- The pivot of a pair of spring dividers. Two legs lie side by side and swing about it, 31° each.
- Datum: pivot centre, in the legs' middle plane.
- Each leg is steel, 2.4 mm thick, with a straight inner edge 1.1 mm from the middle line, bevelled away at 30° from 1.3 mm behind the datum, and an arc seat of 5 mm diameter centred on the datum.
- A spring pulls the legs together with 24 to 69 N, 2 to 5 mm behind the datum. Nothing else holds the pivot in place.
- It alone keeps the legs in one plane. The points are 150 mm away and may see 5 N sideways, so play matters.
- The spring's ends pass 4.2 mm from the pivot axis, on both sides of the legs.
- Lightly oiled, with some chips about.
- 10,000 a year.

Play at the pivot is magnified at the points, so the groove decides this part. At 2.44 mm it leaves 0.04 mm round a leg. The flanges hold each leg over about 7.2 mm of its length, so a point can move 0.04/7.2 × 150 = 0.8 mm aside. A closer groove would risk binding.

The flanges are 8 mm across, the most that leaves 0.2 mm to the spring's ends. They are 1 mm thick at the rim and rise 0.7 mm in a low cone toward the middle, where they bend most.

The 4.9 mm waist turns freely in the 5 mm seats, and the spring keeps it there without a rivet.

I turn it from free-cutting brass C360, which runs well on oiled steel. One blade as wide as the groove sizes both flanks and the waist in a single plunge. The back is coned in a second chucking.

The model, in FreeCAD:

```python
"""Fulcrum spool."""

import FreeCAD as App
import Part
from FreeCAD import Vector

LEG_T = 2.4                         # ground on both faces
WAIST_D = 4.9
FLANGE_D, FLANGE_T, FLANGE_CONE = 8, 1, 0.7
GROOVE_W = LEG_T + 0.04

waist, groove = WAIST_D / 2, GROOVE_W / 2
rim = groove + FLANGE_T
points = [
    (0, -rim - FLANGE_CONE), (FLANGE_D / 2, -rim), (FLANGE_D / 2, -groove), (waist, -groove),
    (waist, groove), (FLANGE_D / 2, groove), (FLANGE_D / 2, rim), (0, rim + FLANGE_CONE),
]
profile = Part.makePolygon([Vector(x, 0, z) for x, z in points + points[:1]])
spool = Part.Face(profile).revolve(Vector(0, 0, 0), Vector(0, 0, 1), 360)

result = spool
Part.show(result)
```
